We need the star-shaped push key for a talking toy's chest plate. Datum: its centre in X (toy's left) and Y (up); Z forward from the toy's middle.

The plate is 2 mm thick and gently curved, on radii of 110 mm across and 230 mm up and down. Its front is at Z 38 at the datum, and highest 23.3 mm to +X and 19 mm below it. Its opening is a five-pointed star, one point up, on radii of 7.7 and 3.8 mm with corners rounded 0.8, enlarged by 0.25 all round. The key goes in from behind and must never come out in front.

Behind it is a rubber contact dome, 8 mm across at its foot, with a 3.8 mm top at Z 33.6. It should be squeezed by 0.25 at rest and makes contact 0.7 further on. Round it lies a flat mat at Z 31.4 on a board. At the height of the star's -X point the board ends 4.5 mm to -X, and the plate's side wall stands at 6.7. Between them, from 5.2 mm out, lies the toy's body, its front at Z 31.9 and falling to 31.1 at the wall.

Small children lean on it, often on one point. 60,000 a year.

Two things shape this key: it must stay in the plate, and a hard push must not end in the dome.

It is moulded in ABS, with its colour in the material. The star fills the opening less 0.25 mm a side. A flange about 1 mm thick reaches 0.7 mm further behind the plate and keeps the key in; at the -X point the side wall leaves hardly any room for it. The top stands 2 mm proud and follows the plate's curve.

A 2.6 mm stem in the middle ends at Z 33.35, which gives the 0.25 mm squeeze. Four 1.3 mm feet under the points stop 1.5 mm above the mat. That is beyond the 0.7 mm to contact, so they touch only when the key is forced or tilts. The fifth, on the -X side, has no board under it and gets no foot. Pressed there, the point itself lands on the toy's body after about 1.4 mm.

A round hollow under the top thins the thick middle to 1.6 mm, so that it sinks less as it cools. The stem is still 2.7 mm thick where it joins the top, and the points about 3 mm, so shallow sinks can show there; the moulder must set the holding pressure and time by them.

CAD program (CadQuery, mm):

```python
"""Star key, drawn in its place in the toy: X from the toy's middle, Y from the floor. The brief's datum lies at X -23.3, Y 132."""

import math
import cadquery as cq

THIN = 1.2  # ribs, flanges and small covers
DRAFT, RIB_DRAFT = 1.0, 0.6
PLAY = 0.25  # between mouldings that run on each other
SNUG = 0.05  # between mouldings that lie on each other
SHIELD_HIP, SHIELD_WAIST, SHIELD_CORNER = (36.6, 113), (31.3, 137), (28.3, 161.8)
SHIELD_APEX_Y, SHIELD_APEX_Z, SHIELD_R_ACROSS, SHIELD_R_ALONG = 113, 41.2, 110, 230
SHIELD_WALL, SHIELD_SKIRT, SHIELD_BASE_Z = 2, 1.4, 20
KEY = (-23.3, 132)
KEY_PROUD = 2
KEY_FLANGE = 0.7
KEY_STEM_D, KEY_FOOT_D, KEY_SINKS = 2.6, 1.3, 1.5  # a stem presses the dome; feet stop a key that is forced or pressed at its edge
KEY_FEET = (18, 90, 234, 306)  # round the outline
BOARD, BOARD_Z = 1.2, 29.4  # thickness, and its back
MAT = 0.8
DOME_TOP = 3
PRELOAD = 0.25  # each dome is squeezed by this, so that its key doesn't rattle


def lean(height, degrees=RIB_DRAFT):
    return abs(height) * math.tan(math.radians(degrees))


def polar(radius, degrees):
    return radius * math.cos(math.radians(degrees)), radius * math.sin(math.radians(degrees))


def peg(x, y, d, z0, z1, draft=RIB_DRAFT):
    """A round boss or core pin at x, y: d across at z0, and wider by its draft at z1."""
    top_radius = d / 2 + math.copysign(lean(z1 - z0, abs(draft)), draft)
    return cq.Solid.makeCone(d / 2, top_radius, z1 - z0, cq.Vector(x, y, z0))


def cone_of(outline, shrink, z0, z1):
    """An outline round the origin drawn from z0 to z1, where it has shrunk by that share."""
    return cq.Solid.makeLoft(
        [outline.moved(cq.Location(cq.Vector(0, 0, z0))),
         outline.scale(1 - shrink).moved(cq.Location(cq.Vector(0, 0, z1)))],
        True,
    )


def shield_face(inset=0.0):
    """The shield's front is part of a ring; this solid lies inset behind it."""
    centre = cq.Plane(origin=(0, SHIELD_APEX_Y, SHIELD_APEX_Z - SHIELD_R_ALONG), xDir=(0, 0, -1), normal=(1, 0, 0))
    return cq.Solid.makeTorus(SHIELD_R_ALONG - SHIELD_R_ACROSS, SHIELD_R_ACROSS - inset).moved(cq.Location(centre))


def shield_z(x, y):
    return SHIELD_APEX_Z - x ** 2 / (2 * SHIELD_R_ACROSS) - (y - SHIELD_APEX_Y) ** 2 / (2 * SHIELD_R_ALONG)


def shield_flank(skirt):
    """The hollow flank of the shield beside the key, as the drafted cone that lies outside it."""
    arc = cq.Edge.makeThreePointArc(*[cq.Vector(-x, y, 0) for x, y in (SHIELD_HIP, SHIELD_WAIST, SHIELD_CORNER)])
    centre, radius = arc.arcCenter(), arc.radius() + skirt - 0.4
    z0, z1 = SHIELD_BASE_Z - 1, SHIELD_APEX_Z + 1
    return cq.Solid.makeCone(radius, radius + lean(z1 - z0, 3), z1 - z0, cq.Vector(centre.x, centre.y, z0))


def key_outline():
    points = [cq.Vector(*polar(3.8 if k % 2 else 7.7, 90 + 36 * k), 0) for k in range(10)]
    star = cq.Wire.makePolygon(points, close=True)
    return star.fillet2D(0.8, star.Vertices())


def key_hollow(outline, top):
    """The room under a key's top."""
    inner = outline.distance(cq.Vertex.makeVertex(0, 0, 0))
    return peg(*KEY, 2 * (inner - THIN), BOARD_Z, top, -DRAFT)


def key_feet(outline):
    """Under the key's rim, clear of the dome."""
    rim = outline.BoundingBox().ymax  # one point of the star is at 90 degrees
    feet = []
    for angle in KEY_FEET:
        dx, dy = polar(rim - PLAY, angle)
        x, y = KEY[0] + dx, KEY[1] + dy
        feet.append(peg(x, y, KEY_FOOT_D, BOARD_Z + BOARD + MAT + KEY_SINKS, shield_z(x, y) - SHIELD_WALL - 0.5))
    return feet


at, outline, z = cq.Location(cq.Vector(*KEY, 0)), key_outline(), shield_z(*KEY)
ceiling = z + KEY_PROUD - 1.6

cap = (
    cq.Workplane(obj=cone_of(outline, 0.03, z - 5, z + 5).moved(at))
    .intersect(cq.Workplane(obj=shield_face(-KEY_PROUD)))
    .faces("%TORUS").edges().fillet(0.5)
)

flange = (
    cq.Workplane(obj=cq.Solid.extrudeLinear(outline.offset2D(KEY_FLANGE, "arc")[0], [], cq.Vector(0, 0, 10)).moved(at))
    .translate((0, 0, z - 5))
    .cut(cq.Workplane(obj=shield_flank(SHIELD_SKIRT + PLAY)))
    .intersect(cq.Workplane(obj=shield_face(SHIELD_WALL + SNUG / 2)))
)

hollow = cq.Workplane(obj=key_hollow(outline, ceiling)).intersect(cq.Workplane(obj=shield_face(1 - KEY_PROUD)))

cap = cap.union(flange).cut(cq.Workplane(obj=shield_face(SHIELD_WALL + 1))).cut(hollow)

stem = peg(*KEY, KEY_STEM_D, BOARD_Z + BOARD + DOME_TOP - PRELOAD, ceiling + 0.8)
for post in [stem, *key_feet(outline)]:
    cap = cap.union(cq.Workplane(obj=post))

result = cap
```
